This part bolts a vacuum nipple to a chamber's CF63 port and holds one end of its tube; 300 are needed a year, from a shop whose lathe has no face-grooving tool. Measured from the sealing face, it must match a flange 114.3 mm across and 17.5 mm thick with eight M8 bolts on 92.2 mm, and seal on a copper gasket 82.35 mm across and 2 mm thick, in an 82.5 mm recess, with a knife tip on 77.2 mm, 0.65 mm deep, and a flank falling outward at 20 degrees. The tube, stainless 304, 42 mm outside and 38.4 mm in bore, comes from behind and ends 3 mm under the face; the joint must be gas-tight at 1e-12 mbar, with no crevice toward the vacuum, through bakes at 300 °C. The gasket pushes back with 85 kN, and helium must reach it while the faces are closed.

The tube is 304, so the flange is too, and the two can be fused without filler. At 300 a year a forging die would not pay; I turn it from a sawn slug of bar and mill the holes, slots and weld relief. The bar must be low in inclusions, which run along it and could leak from the face to the back, and of 170 HB or more, so that the knife edge bites the copper without blunting.

The tube sits in a 42.1 mm socket, open to the air behind, and butts against a lip. The knife edge's inner floor is 1.2 mm deep, so the lip is 1.8 mm thick, the same as the tube's wall. A groove from 46 to 54 mm diameter, with its floor 5 mm under the face, keeps the weld's heat out of the heavy disc, so both edges melt together.

Without a face-grooving tool, the end of a small boring bar cuts the sealing flank. It ends in a flat 0.9 mm wide and 1.3 mm deep, which clears the gasket surface at 1 mm.

Two slots, 1.5 mm wide and 1 mm deep, run from the rim to the recess for helium. The bolt holes are 8.4 mm.

The model, in OpenSCAD:

```openscad
// Large flange.

$fn = 96;
ROUND_FN = 192;  // the large turned faces
SMALL_FN = 32;  // small radii in the turned profile
eps = 0.01;

// CF63
D = 114.3;
THICK = 17.5;
HOLES = 8;
HOLE = 8.4;
CIRCLE = 92.2;
WALL = 82.5;
TIP = 77.2;
RIM_CHAMFER = 0.8;
HOLE_CHAMFER = 0.3;

TIP_DEPTH = 0.65;  // knife tip under the face
FLOOR_DEPTH = 1.2;  // floor inside the knife edge
FLANK_ANGLE = 20;  // sealing flank; the inner flank stands square to it
FLANK_SLOPE = tan(FLANK_ANGLE);
INNER_FLANK = (FLOOR_DEPTH - TIP_DEPTH) * FLANK_SLOPE;  // its radial width
ROOT_DEPTH = 1.3;  // the CF63 flank ends in a narrow flat at the wall, clear of the gasket
RIM_GROOVE = 1;  // half round, at mid-thickness
SLOT_WIDTH = 1.5;  // leak-test slots
SLOT_DEPTH = 1;
EDGE = 0.3;  // broken edges
FINE_EDGE = 0.2;  // broken edges beside the gasket
PIPE_D = 42.4;  // the tube's stock
PIPE_WALL = 2;
TUBE_D = 42;  // the tube's outside, turned true from end to end
TUBE_BORE = PIPE_D - 2 * PIPE_WALL;
SOCKET_D = TUBE_D + 0.1;  // stays open to the air, so that it traps no gas
LARGE_LAND = 3;  // face to tube shoulder; leaves a weld lip as thick as the tube's wall

RELIEF_CIRCLE = 50;
RELIEF_WIDTH = 4;
RELIEF_DEPTH = 5;
RELIEF_RADIUS = 1;

// The leak slots lie midway between two bolt holes.
slot_angle = 180 / HOLES;

// Cuts a 45 degree chamfer at a corner of the turned profile.
module break_edge(d, z, size) {
    translate([d / 2, z]) circle(size, $fn = 4);
}

// The room in front of the knife edge, out to the wall that centres the gasket.
module gasket_recess() {
    polygon([
        [0, eps],
        [0, -FLOOR_DEPTH],
        [TIP / 2 - INNER_FLANK, -FLOOR_DEPTH],
        [TIP / 2, -TIP_DEPTH],
        [TIP / 2 + (ROOT_DEPTH - TIP_DEPTH) / FLANK_SLOPE, -ROOT_DEPTH],
        [WALL / 2, -ROOT_DEPTH],
        [WALL / 2, eps]
    ]);
}

// Half section of the turned body; its face lies at z = 0.
module profile() {
    difference() {
        translate([0, -THICK]) square([D / 2, THICK]);
        for (z = [-THICK, 0]) break_edge(D, z, RIM_CHAMFER);
        translate([D / 2, -THICK / 2]) circle(RIM_GROOVE / 2, $fn = SMALL_FN);

        gasket_recess();
        translate([-eps, -THICK - eps])
            square([TUBE_BORE / 2 + eps, THICK + 2 * eps]);

        // tube socket
        translate([-eps, -THICK - eps])
            square([SOCKET_D / 2 + eps, THICK - LARGE_LAND + eps]);

        // weld relief
        translate([RELIEF_CIRCLE / 2, 0])
            offset(r = RELIEF_RADIUS, $fn = SMALL_FN)
                square([RELIEF_WIDTH - 2 * RELIEF_RADIUS,
                        2 * (RELIEF_DEPTH - RELIEF_RADIUS)], center = true);

        break_edge(SOCKET_D, -THICK, EDGE);
        for (d = [TUBE_BORE, RELIEF_CIRCLE - RELIEF_WIDTH, RELIEF_CIRCLE + RELIEF_WIDTH])
            break_edge(d, -FLOOR_DEPTH, FINE_EDGE);
        break_edge(WALL, 0, FINE_EDGE);
    }
}

// A bolt hole, chamfered at both ends.
module bolt_hole() {
    r = HOLE / 2;
    wide = r + HOLE_CHAMFER + eps;
    rotate_extrude()
        polygon([
            [0, eps],
            [wide, eps],
            [r, -HOLE_CHAMFER],
            [r, -THICK + HOLE_CHAMFER],
            [wide, -THICK - eps],
            [0, -THICK - eps]
        ]);
}

module leak_slots() {
    translate([0, 0, -SLOT_DEPTH])
        linear_extrude(height = SLOT_DEPTH + eps)
            difference() {
                rotate(slot_angle) square([D + SLOT_WIDTH, SLOT_WIDTH], center = true);
                circle(WALL / 2 - SLOT_WIDTH / 2, $fn = ROUND_FN);  // they end short of the knife edge
            }
}

difference() {
    rotate_extrude($fn = ROUND_FN) profile();
    for (i = [0 : HOLES - 1])
        rotate(i * 360 / HOLES) translate([CIRCLE / 2, 0, 0]) bolt_hole();
    leak_slots();
}
```
